- The swivelling loop on top of a lantern, from which the whole lamp hangs.
- Datum: the cap's flat top. The cap is 0.8 mm sheet with a 5.3 mm hole.
- An M5 washer, 10 mm outside, 5.3 bore and 1 thick, lies against the cap's underside. Below it there is free room 42 mm across.
- The lamp's hook, of 4.5 mm round wire curled to 5.25 mm inside radius, passes through the loop and must swing loosely.
- Pull: 35 N upward.
- The eye goes in from above and is secured from below, before the cap is fitted to the lamp.
- It must turn by hand, and must not rust in damp air.
- 20,000 a year.

A split pin does the whole job in one piece: loop, shank and fastening. It is bent from flat 304 stainless wire, 3.6 x 1.5 mm, on a wire former. The legs go down through cap and washer and are then spread.

Side by side the legs measure 3.6 x 3.04 mm, or 4.7 across the corners, so they turn in the 5.3 mm hole. The loop is 8.5 mm inside, which leaves the 4.5 mm hook loose.

The spread feet reach about 10 mm across, the full width of the washer. At 35 N each takes 17.5 N, about 1.9 mm from the washer's bore: 33 N·mm on 1.35 mm³, some 25 MPa. The wire is far from yielding.

The loop stands only 12 mm above the cap. That looks neat, but a hook lifted from its fallen position can catch askew in it.

The part in FreeCAD (millimetres):

```python
"""Eye, on the lamp's axis. Heights are from the floor that the lamp stands on: the cap's flat top, the datum, is at z = 254."""

from math import acos, cos, pi, sin
import FreeCAD as App
import Part
from FreeCAD import Vector

SHEET = 0.8  # the cap's thickness
CAP_TOP = 254
EYE_T = 1.5
EYE_W = 3.6
EYE_R = 5
EYE_Z = 260.2
EYE_NECK_R, EYE_GAP = 2.5, 0.04
EYE_FOOT_R = 1.75
EYE_FOOT = 2.5
EYE_WASHER = (5.3, 10, 1)  # ISO 7089 M5: bore, outside, thickness
EYE_LEG = (EYE_T + EYE_GAP) / 2
EYE_NECK = acos((EYE_LEG + EYE_NECK_R) / (EYE_R + EYE_NECK_R))
EYE_NECK_Z = EYE_Z - (EYE_R + EYE_NECK_R) * sin(EYE_NECK)
EYE_WASHER_Z = CAP_TOP - SHEET - EYE_WASHER[2]
EYE_SHANK = EYE_NECK_Z - EYE_WASHER_Z - (EYE_FOOT_R - EYE_T / 2) * 0.6  # the legs bend over the washer's edge


def on_arc(y, z, r, angle):
    """Point at an angle on a circle in the YZ plane."""
    return Vector(0, y + r * cos(angle), z + r * sin(angle))


# Centre line of one half of the bent wire, from the top of the eye to the foot
bend_z = EYE_NECK_Z - EYE_SHANK
top = Vector(0, 0, EYE_Z + EYE_R)
neck_start = Vector(0, -EYE_R * cos(EYE_NECK), EYE_Z - EYE_R * sin(EYE_NECK))
neck_end = Vector(0, -EYE_LEG, EYE_NECK_Z)
bend_start = Vector(0, -EYE_LEG, bend_z)
bend_end = Vector(0, -EYE_LEG - EYE_FOOT_R, bend_z - EYE_FOOT_R)
foot_end = bend_end + Vector(0, -EYE_FOOT, 0)
neck_mid = on_arc(-EYE_LEG - EYE_NECK_R, EYE_NECK_Z, EYE_NECK_R, EYE_NECK / 2)
bend_mid = on_arc(-EYE_LEG - EYE_FOOT_R, bend_z, EYE_FOOT_R, -pi / 4)

path = Part.Wire([
    Part.Arc(top, Vector(0, -EYE_R, EYE_Z), neck_start).toShape(),
    Part.Arc(neck_start, neck_mid, neck_end).toShape(),
    Part.LineSegment(neck_end, bend_start).toShape(),
    Part.Arc(bend_start, bend_mid, bend_end).toShape(),
    Part.LineSegment(bend_end, foot_end).toShape(),
])

section = Part.makePolygon([
    top + Vector(-EYE_W / 2, 0, -EYE_T / 2),
    top + Vector(EYE_W / 2, 0, -EYE_T / 2),
    top + Vector(EYE_W / 2, 0, EYE_T / 2),
    top + Vector(-EYE_W / 2, 0, EYE_T / 2),
    top + Vector(-EYE_W / 2, 0, -EYE_T / 2),
])

half = path.makePipeShell([section], True, False)
eye = half.fuse(half.mirror(Vector(0, 0, 0), Vector(0, 1, 0))).removeSplitter()

result = eye
Part.show(result)
```
